This arm carries one rotor of a folding quadcopter; this hand serves two corners, so we need 60,000 a year. Datum: pivot axis and the arm's underside; x toward the rotor, z up, mm.

The root turns between a floor at z 1.5 and a disc at z 6.7, on a 4.2 post below and a 4.2 spigot above. A sprung nose of 1.5 radius, centred 4.65 from the pivot, must hold it at two positions 105° apart: at 205° and 100° from x, anticlockwise from above.

The motor sits at x 49, z 5.8, on three M1.4 x 3 screws from below on a 6.6 circle. A clip-on guard fits a pod of 7.4 radius and an arm 7.4 wide, and hooks over the top at x 38, z 5.8.

Inside go five wires up to 0.7 thick, and a 7 x 5 lamp board at x 38.8 under a 1.98 lens. A cover closes the underside with screws at (12, 0), (29.7, 0) and (50.6, ±4.3).

Thrust is 0.44 N. The foot's landing loads arrive through the cover. The tool opens vertically.

Wires, lamp board and motor screws all go in from below, so the arm is an inverted trough, moulded in ABS with 1.1 mm walls. Thrust bends it by only 0.44 N x 49 mm = 22 N mm; landings matter more.

The inner part rises to a ridge 8.5 mm high for stiffness. It drops to 5.8 mm before the pod, where the guard's hooks and the motor need that height.

The root is 5.1 mm high, which leaves 0.1 mm of end play. Its 4.4 mm bore has thick walls as far as x 9.2, because the post, the spigot and the detent all load it there. Two grooves, about 0.5 mm deep, set the open and folded positions.

Under the motor the deck is thickened to 1.5 mm, so a 3 mm screw enters the base by 1.5 mm. Two bosses and five ribs in the pod spread the landing load. Small ledges locate the lamp board on its ends.

The model, in CadQuery:

```python
"""Arm."""

import math
import cadquery as cq

ARM_LENGTH, ARM_SWEEP = 49, 25
FOLD = 105
DRAFT = 1
PLAY = 0.1
PILOT = 1.1
CLEAR = 1.5
BOSS = 3
HEAD = 2.6
LENS_D = 2.1
PCB = 0.8
LAMP_BOARD, LAMP_BOARD_Z = (7, 5), 2.3
ARM_HALF, POD_R = 3.7, 7.4
ROOT_LOW, ROOT_TOP = 1.5, 6.6  # the root stands on the shell's floor
RIDGE, BLOCK, DECK = 8.5, 9.3, 5.8
ARM_WALL, DECK_WALL, COVER_T = 1.1, 1.2, 1.2
RAMP = (6.3, 8.2)  # where the underside steps up to the root
ARM_TOP = [(7, ROOT_TOP), (9.7, RIDGE), (26.6, RIDGE), (27.2, BLOCK), (32, BLOCK), (35.5, DECK)]
ARM_LAMP_X, DIMPLE = 38.8, (29.6, 3, 1.8, 0.15)  # the oval on the block: x, length, width, depth
ROOT_BORE, NECK_X = 4.4, 9.2  # the root turns on a post below and on the disc's spigot above; its walls are thick as far as the neck
POD_SCREW = (50.6, 4.3)  # one on each side of the foot
COVER_SCREWS = [(12, 0), (29.7, 0), POD_SCREW, (POD_SCREW[0], -POD_SCREW[1])]
DETENT_R = 1.5
DETENT_AT = 4.65
MOTOR_PCD = 6.6
MOTOR_SEAT = 1.5


def lean(height, angle=DRAFT):
    return abs(height) * math.tan(math.radians(angle))


def polar(r, angle):
    return r * math.cos(math.radians(angle)), r * math.sin(math.radians(angle))


def tapered(x0, x1, y0, y1, z0, z1, angle=DRAFT):
    """A block with that outline at z0, which narrows toward z1."""
    long, wide, draft = x1 - x0, y1 - y0, 2 * lean(z1 - z0, angle)
    return (
        cq.Workplane("XY", origin=((x0 + x1) / 2, (y0 + y1) / 2, z0))
        .rect(long, wide)
        .workplane(offset=z1 - z0)
        .rect(long - draft, wide - draft)
        .loft(ruled=True)
    )


def along_y(profile, half_width):
    """A profile of (x, z), extruded to both sides of the middle."""
    return cq.Workplane("XZ", origin=(0, half_width, 0)).polyline(profile).close().extrude(2 * half_width)


def post(x, y, root, tip, d=BOSS, angle=0.6):
    """A drafted boss or core pin, d across at its tip."""
    cone = cq.Solid.makeCone(
        d / 2 + lean(tip - root, angle), d / 2, abs(tip - root), cq.Vector(x, y, root), cq.Vector(0, 0, tip - root)
    )
    return cq.Workplane(obj=cone)


def bore(x, y, z0, z1, d=PILOT):
    return cq.Workplane("XY", origin=(x, y, z0)).circle(d / 2).extrude(z1 - z0)


def arm_plan(wall, z0, z1, angle=DRAFT):
    half, pod, corner = ARM_HALF - wall, POD_R - wall, 2 + wall
    # the corner arcs touch the straight sides at x and the pod at (pod_x, pod_y)
    x = ARM_LENGTH - math.sqrt((pod + corner) ** 2 - (half + corner) ** 2)
    share = pod / (pod + corner)
    pod_x, pod_y = ARM_LENGTH + (x - ARM_LENGTH) * share, (half + corner) * share
    return (
        cq.Workplane("XY", origin=(0, 0, z0))
        .moveTo(0, -half)
        .lineTo(x, -half)
        .tangentArcPoint((pod_x, -pod_y), relative=False)
        .threePointArc((ARM_LENGTH + pod, 0), (pod_x, pod_y))
        .tangentArcPoint((x, half), relative=False)
        .lineTo(0, half)
        .threePointArc((-half, 0), (0, -half))
        .close()
        .extrude(z1 - z0, taper=angle)
    )


def arm_underside():
    return [(-8, ROOT_LOW), (RAMP[0], ROOT_LOW), (RAMP[1], 0), (62, 0)]


def arm_skin(wall=0.0):
    """The outside of an arm; with a wall, its room, which is open below."""
    top = [
        (x + shift * wall, z - wall * (DECK_WALL / ARM_WALL if z == DECK else 1))
        for (x, z), shift in zip(ARM_TOP, (0.3, 0.3, 0.6, 0.6, -0.4, -0.6))
    ]
    bottom = [(-8, -1), (62, -1)] if wall else arm_underside()
    side = along_y([*bottom, (62, top[-1][1]), *top[::-1], (-8, top[0][1])], 10)
    eaves = ROOT_TOP + 0.05 - 0.3 * wall
    half = [(10, -2), (10, eaves), (ARM_HALF - wall, eaves), (1.6 - wall, eaves + 3.4)]
    section = (
        cq.Workplane("YZ", origin=(-10, 0, 0))
        .polyline([*half, *[(-y, z) for y, z in reversed(half)]])
        .close()
        .extrude(74)
    )
    return arm_plan(wall, -0.2, 10).intersect(side).intersect(section)


def make_arm():
    """The front right and the rear left arm, as seen by someone who faces the nose."""
    under_deck, r = DECK - DECK_WALL, ROOT_BORE / 2

    inside = cq.Workplane("XY")
    for x, y in COVER_SCREWS:
        pilot = post(x, y, 0, under_deck if x > ARM_LAMP_X else RIDGE - 1.3, PILOT - 0.08)
        inside = inside.union(post(x, y, BLOCK, COVER_T, BOSS).cut(pilot))
    x, y = POD_SCREW  # its two bosses and five ribs take the foot's loads
    for rib in (
        tapered(x - 0.7, x + 0.7, y + 1, y + 2.4, BLOCK, COVER_T, 0.6),
        tapered(ARM_LENGTH - 3.4, ARM_LENGTH - 2.2, 4.4, POD_R, BLOCK, COVER_T, 0.6),
    ):
        inside = inside.union(rib).union(rib.mirror("XZ"))
    inside = inside.union(tapered(ARM_LENGTH + 5, ARM_LENGTH + POD_R, -0.6, 0.6, BLOCK, COVER_T, 0.6))
    inside = inside.union(bore(ARM_LENGTH, 0, DECK - MOTOR_SEAT, DECK, MOTOR_PCD + HEAD + 0.2))
    neck = along_y([*arm_underside()[:3], (NECK_X, 0), (NECK_X + lean(BLOCK), BLOCK), (-8, BLOCK)], 5)
    inside = inside.union(neck.cut(arm_plan(ARM_HALF - r - lean(ROOT_TOP), -0.2, 10)))
    for way in (-1, 1):  # ledges for the lamp board
        end = ARM_LAMP_X + way * (LAMP_BOARD[0] / 2 + PLAY)
        ledge = [
            (end - way * 0.7, DECK),
            (end - way * 0.7, LAMP_BOARD_Z + PCB),
            (end, LAMP_BOARD_Z + PCB),
            (end, LAMP_BOARD_Z + 0.1),
            (end + way * ARM_WALL, LAMP_BOARD_Z + 0.1),
            (end + way * ARM_WALL, DECK),
        ]
        inside = inside.union(along_y(ledge, 3.3))

    arm = arm_skin().cut(arm_skin(ARM_WALL)).union(inside.intersect(arm_skin(ARM_WALL / 2)))

    root_bore = (
        cq.Workplane("XZ")
        .polyline([
            (0, ROOT_TOP - ARM_WALL - 0.2),
            (r, ROOT_TOP - ARM_WALL - 0.2),
            (r, ROOT_TOP - 0.3),
            (r + 0.1, ROOT_TOP - 0.1),
            (r + 0.3, ROOT_TOP),
            (r + 0.3, RIDGE),
            (0, RIDGE),
        ])
        .close()
        .revolve(360, (0, 0, 0), (0, 1, 0))
        .rotate((0, 0, 0), (0, 0, 1), 180)
    )
    arm = arm.cut(root_bore)
    for angle in (180 + ARM_SWEEP, 180 + ARM_SWEEP - FOLD):  # detent grooves, open and folded
        arm = arm.cut(post(*polar(DETENT_AT, angle), ROOT_TOP + 0.1, ROOT_LOW - 0.1, 2 * DETENT_R))

    x, long, wide, deep = DIMPLE
    arm = arm.cut(cq.Workplane("XY", origin=(x, 0, BLOCK)).slot2D(long, wide).extrude(-deep))

    motor_seat = (
        cq.Workplane("XY", origin=(ARM_LENGTH, 0, DECK - MOTOR_SEAT))
        .circle(2)
        .polarArray(MOTOR_PCD / 2, 0, 360, 3)
        .circle(CLEAR / 2)
        .pushPoints([(-4.6, 0)])
        .slot2D(3, 1.4, 90)
        .extrude(MOTOR_SEAT)
    )
    arm = arm.cut(motor_seat)
    return arm.cut(bore(ARM_LAMP_X, 0, under_deck - 0.1, DECK + 1, LENS_D))


result = make_arm()
```
